The gearbox of a rotary tiller hangs between two level tubes, 60.3 mm outside diameter. Each tube is held to the frame at one place by two half clamps, one below and one above, and both halves should be the same piece. The lower one is fixed along its edge to an upright 6 mm frame plate, square to the tube. The upper one comes off so that the gearbox can be lifted out. The gearbox pushes each clamp up or down with about 1.2 kN when the tractor drives hard. The tubes vary a little in diameter, and the clamp must still close on them. Mud and shaking are constant. Four per machine makes 1,600 a year.

I bend a half clamp from 35 × 6 mm flat bar in S355: a crown that follows the tube's 30.15 mm radius, and a flat foot on each side. Its edge welds straight to the frame plate. One M12 bolt goes through each foot, 56 mm from the middle. The 13.5 mm holes are drilled after bending, so that they line up between halves.

The feet of the two halves stay 12 mm apart. That gap lets the clamp close on any tube, but nothing backs the feet, so the bar's own bending limits the bolts. The section takes 75 N m elastically. On the 26 mm from bolt to tube that is 2.9 kN a bolt, or 5.8 kN a clamp, against a load of 1.2 kN. The bolts are therefore tightened only until the feet begin to spring, and need locknuts.

CAD program (CadQuery, mm):

```python
"""Tube strap."""

from math import acos, cos, sin
import cadquery as cq

CLEAR = {8: 9, 10: 11, 12: 13.5, 16: 17.5}  # clearance holes
TUBE_D = 60.3
STRAP_T = 6
STRAP_W = 35
STRAP_R = 10
STRAP_GAP = 12
STRAP_HALF = 70
STRAP_BOLT = 56
STRAP_CROWN, STRAP_FOOT = (TUBE_D + STRAP_T) / 2, (STRAP_GAP + STRAP_T) / 2  # of its middle line
STRAP_RISE = acos((STRAP_FOOT + STRAP_R) / (STRAP_CROWN + STRAP_R))  # radians
STRAP_HEEL = (STRAP_CROWN + STRAP_R) * sin(STRAP_RISE)

outer, inner = STRAP_CROWN + STRAP_T / 2, STRAP_CROWN - STRAP_T / 2
top, bottom = STRAP_FOOT + STRAP_T / 2, STRAP_FOOT - STRAP_T / 2
y, z = sin(STRAP_RISE), cos(STRAP_RISE)

strap = (
    cq.Workplane("YZ")
    .moveTo(-STRAP_HALF, top)
    .lineTo(-STRAP_HEEL, top)
    .tangentArcPoint((-outer * y, outer * z), relative=False)
    .threePointArc((0, outer), (outer * y, outer * z))
    .tangentArcPoint((STRAP_HEEL, top), relative=False)
    .lineTo(STRAP_HALF, top)
    .lineTo(STRAP_HALF, bottom)
    .lineTo(STRAP_HEEL, bottom)
    .tangentArcPoint((inner * y, inner * z), relative=False)
    .threePointArc((0, inner), (-inner * y, inner * z))
    .tangentArcPoint((-STRAP_HEEL, bottom), relative=False)
    .lineTo(-STRAP_HALF, bottom)
    .close()
    .extrude(STRAP_W / 2, both=True)
)

bolts = (
    cq.Workplane("XY")
    .pushPoints([(0, -STRAP_BOLT), (0, STRAP_BOLT)])
    .circle(CLEAR[12] / 2)
    .extrude(STRAP_GAP + STRAP_T)
)

result = strap.cut(bolts)
```
